Needed, 30,000 a year: the swinging foot of an outdoor fuse carrier, which passes 100 A. All positions are from its pivot. It hangs in 11.6 mm open seats in two 6 mm walls, 48 mm apart. The fuse tube's ears, 12.8 mm apart, hinge on a 6 mm pin 13 mm ahead and 39.5 mm up; a flat 10 mm ahead of that pin must stop them straight and at 45° of fold. A spring flipper, 16.4 mm wide with its heel 5 mm behind, turns 90° on a 4.9 mm shaft at the pivot; its spring leg leans on a face 7.4 mm behind. Until it turns, it locks the fold by a latch 20 mm wide, which reaches down from the tube's foot to 10.5 mm ahead and 4 mm up and needs room. Two contacts, 11 mm wide and 17.5 mm to either side, press forward with 70 N each, 10 mm up and 13.5 mm behind. A shoulder 10 mm behind can hold the foot down in recoil. Swung open by 150°, the foot must land on two stops inside the walls, 37 mm apart and 14 to 23 mm below. An M8 stud clamps the link's tail. The lifting stick needs a 26 mm hole, in a blade passing a 22 mm window.

So many faces round one axis are best cast together: investment cast CuAl10 bronze, silver plated for the contacts, with holes reamed and tapped in a jig.

Journals of 11 mm join a 46 mm wide body, 1 mm clear of each wall. Coned collars outside the walls centre it as it is lowered. Eccentric cams of 6 mm radius meet the contacts; 140 N acting 10 mm above the pivot gives 1.4 N·m that helps the carrier open. Lobes of 9.5 mm radius pass the shoulder with 0.5 mm of play and hold the journals in during recoil. The front edges of the body's cheeks, 4.5 mm thick, land on the stops at 150°.

The central blade is 12 mm thick, for the ears and the window, and has a 27 mm eye. Its knuckle has two faces, 45° apart, that stop the fold at both ends. A ceiling 5 mm above the pivot meets the flipper's heel after a quarter turn. The stud's boss is 18 mm in diameter, with 12 mm of thread.

The part in FreeCAD (millimetres):

```python
"""Trunnion."""

import FreeCAD as App
import Part
from FreeCAD import Vector
from math import cos, radians, sin, tan


def polar(length, angle, start=(0, 0)):
    return (start[0] + length * cos(radians(angle)), start[1] + length * sin(radians(angle)))


def walk(start, *legs):
    """The corners of a path whose legs are (length, angle)."""
    points = [start]
    for length, angle in legs:
        points.append(polar(length, angle, points[-1]))
    return points


TOGGLE = (13, 39.5)  # toggle pin, from the pivot
FOLD = 45
TOGGLE_HOLE = 6.1
HINGE_TOP = 48
CAST_R = 1
BLEND_R = 3
JOURNAL_D, JOURNAL_Y, COLLAR_D, COLLAR_Y, TRUNNION_Y = 11, 30.5, 14, 32, 33.5
CHEEK_Y, CHEEK_T, BLADE_T, BLADE_R, BLADE_FILLET = 23, 4.5, 12, 15, 1.5
ARCH_Z, ARCH_END = 24.5, (4.5, 30)  # room for the latch
CAM_R, CAM_THROW, CAM_RISE, CAM_Y = 6, 7.5, 10, 8.7  # the contacts press above the pivot and help the holder out
HUB_R, LOBE_R, LOBE_FROM, LOBE_TO, LOBE_RAMP = 7, 9.5, 135, 240, 40  # the lobe lies against the hinge's shoulder until the holder is well open
CHEEK = [(-12, CAM_RISE), (-12, 27), (3, 34), (6, 37), (15.5, 31), (HUB_R, 12), (HUB_R, 0)]
BLADE_BACK = [(2, 50.5), (-8, 53.5), (-28, 53.5), (-42, 41), (-42, 19)]
EYE, EYE_D = (-23.5, 35), 27  # lifting eye for the stick
KNUCKLE, KNUCKLE_DROP = 10, 15  # from the toggle pin to its stop faces, and to their lower end
STUD_SEAT, STUD_ANGLE, STUD_BOSS_D, STUD_BOSS_L = (-35, 7), 237, 18, 14
STUD_D = 8
STUD_PITCH = 1.25
STUD_TAPPED = 12
STUD_DRILLED = 14
SHAFT_HOLE = 5
FLIPPER_HEEL = -5
COIL_R = 6.5
COIL_WIRE = 1.8
FLOOR = COIL_R + COIL_WIRE / 2


def outline(points, radii={}):
    """A polygon in XZ, with the corners that have a radius rounded."""
    corners = [Vector(x, 0, z) for x, z in points]
    bends = []
    for i, corner in enumerate(corners):
        radius = radii.get(points[i], 0)
        if not radius:
            bends.append((corner,))
            continue
        back = (corners[i - 1] - corner).normalize()
        ahead = (corners[(i + 1) % len(corners)] - corner).normalize()
        half = back.getAngle(ahead) / 2
        inward = (back + ahead).normalize()
        bends.append((
            corner + back * (radius / tan(half)),
            corner + inward * (radius / sin(half) - radius),
            corner + ahead * (radius / tan(half)),
        ))
    edges = []
    for i, bend in enumerate(bends):
        if len(bend) == 3:
            edges.append(Part.Arc(*bend).toShape())
        edges.append(Part.LineSegment(bend[-1], bends[(i + 1) % len(bends)][0]).toShape())
    return Part.Face(Part.Wire(edges))


def across(profile, width, y=0):
    """A side view in XZ, extruded evenly about y."""
    return profile.translated(Vector(0, y - width / 2, 0)).extrude(Vector(0, width, 0))


def disc(radius, width, y=0, center=(0, 0)):
    """A cylinder along Y, evenly about y."""
    return Part.makeCylinder(radius, width, Vector(center[0], y - width / 2, center[1]), Vector(0, 1, 0))


STUD_WAY = Vector(cos(radians(STUD_ANGLE)), 0, sin(radians(STUD_ANGLE)))


def stud_cylinder(diameter, length):
    """A cylinder from the stud's seat into the part."""
    return Part.makeCylinder(diameter / 2, length, Vector(STUD_SEAT[0], 0, STUD_SEAT[1]), STUD_WAY * -1)


def cheek(width, y=0):
    sector = outline([(0, 0), polar(2 * LOBE_R, LOBE_FROM), polar(2 * LOBE_R, LOBE_TO), polar(LOBE_R, LOBE_TO), polar(HUB_R, LOBE_TO + LOBE_RAMP)])
    shape = disc(LOBE_R, width, y).common(across(sector, width, y))
    shape = shape.fuse(disc(HUB_R, width, y))
    shape = shape.fuse(across(outline(CHEEK, dict.fromkeys(CHEEK[3:6], 2 * CAST_R)), width, y))
    shape = shape.fuse(disc(CAM_R, width, y, (-CAM_THROW, CAM_RISE)))
    return shape.removeSplitter()


drilled = True

ceiling = [(x, -FLIPPER_HEEL) for x in (-2 * FLOOR, -FLOOR)]  # stops the flipper's heel after a quarter turn
arch = [ceiling[1], (-FLOOR, ARCH_Z), ARCH_END]
seat = [polar(STUD_BOSS_D / 2 - 2, STUD_ANGLE + turn, STUD_SEAT) for turn in (-90, 90)]
knuckle = walk((TOGGLE[0] + KNUCKLE, TOGGLE[1] - KNUCKLE_DROP), (KNUCKLE_DROP + KNUCKLE * tan(radians(FOLD / 2)), 90), (KNUCKLE, 90 + FOLD))
side_radii = dict.fromkeys(BLADE_BACK[:4], BLADE_R)
side_radii.update({knuckle[1]: KNUCKLE, BLADE_BACK[4]: KNUCKLE, knuckle[2]: BLEND_R, knuckle[0]: 2 * CAST_R})
side = outline([*arch, polar(KNUCKLE / 2, 180, knuckle[0]), *knuckle, *BLADE_BACK, *seat, ceiling[0]], side_radii)

blade = across(side, BLADE_T)
rims = [e for e in blade.Edges if abs(abs(e.CenterOfMass.y) - BLADE_T / 2) < 1e-4]
blade = blade.makeFillet(BLADE_FILLET, rims)

# an eccentric face that wipes the hinge contact
cam_width, cam_middle = CHEEK_Y - CAM_Y, (CHEEK_Y + CAM_Y) / 2
hinge = walk((-FLOOR, JOURNAL_D / 2), (HINGE_TOP, 0), (HINGE_TOP, 90), (HINGE_TOP, 180))
cam = cheek(cam_width, cam_middle)
cam = cam.cut(across(outline(hinge, dict.fromkeys(hinge, 3)), 2 * cam_width, cam_middle))
cam = cam.cut(Part.makeBox(HINGE_TOP, 2 * CHEEK_Y, 2 * HINGE_TOP, Vector(0, 0, -HINGE_TOP)))

bridge = cheek(2 * CHEEK_Y).common(across(outline([*arch, CHEEK[2], CHEEK[1], ceiling[0]]), 2 * CHEEK_Y))

journal_profile = [(0, CAM_Y), (JOURNAL_D / 2, CAM_Y), (JOURNAL_D / 2, JOURNAL_Y), (COLLAR_D / 2, COLLAR_Y), (COLLAR_D / 2, TRUNNION_Y), (0, TRUNNION_Y), (0, CAM_Y)]
journal = Part.Face(Part.makePolygon([Vector(-r, y, 0) for r, y in journal_profile]))
journal = journal.revolve(Vector(0, 0, 0), Vector(0, 1, 0), 360)

half = cheek(CHEEK_T, CHEEK_Y - CHEEK_T / 2).fuse(cam).removeSplitter()
half = half.fuse(journal).removeSplitter()
trunnion = bridge.fuse(half).fuse(half.mirror(Vector(0, 0, 0), Vector(0, 1, 0))).removeSplitter()
trunnion = trunnion.fuse(blade).removeSplitter()
trunnion = trunnion.fuse(stud_cylinder(STUD_BOSS_D, STUD_BOSS_L)).removeSplitter()
trunnion = trunnion.cut(disc(EYE_D / 2, STUD_BOSS_D, 0, EYE))
if drilled:
    trunnion = trunnion.cut(disc(SHAFT_HOLE / 2, 3 * TRUNNION_Y))
    trunnion = trunnion.cut(disc(TOGGLE_HOLE / 2, 3 * TRUNNION_Y, 0, TOGGLE))
    trunnion = trunnion.cut(stud_cylinder(STUD_D, STUD_TAPPED))
    trunnion = trunnion.cut(stud_cylinder(STUD_D - STUD_PITCH, STUD_DRILLED))

result = trunnion
Part.show(result)
```
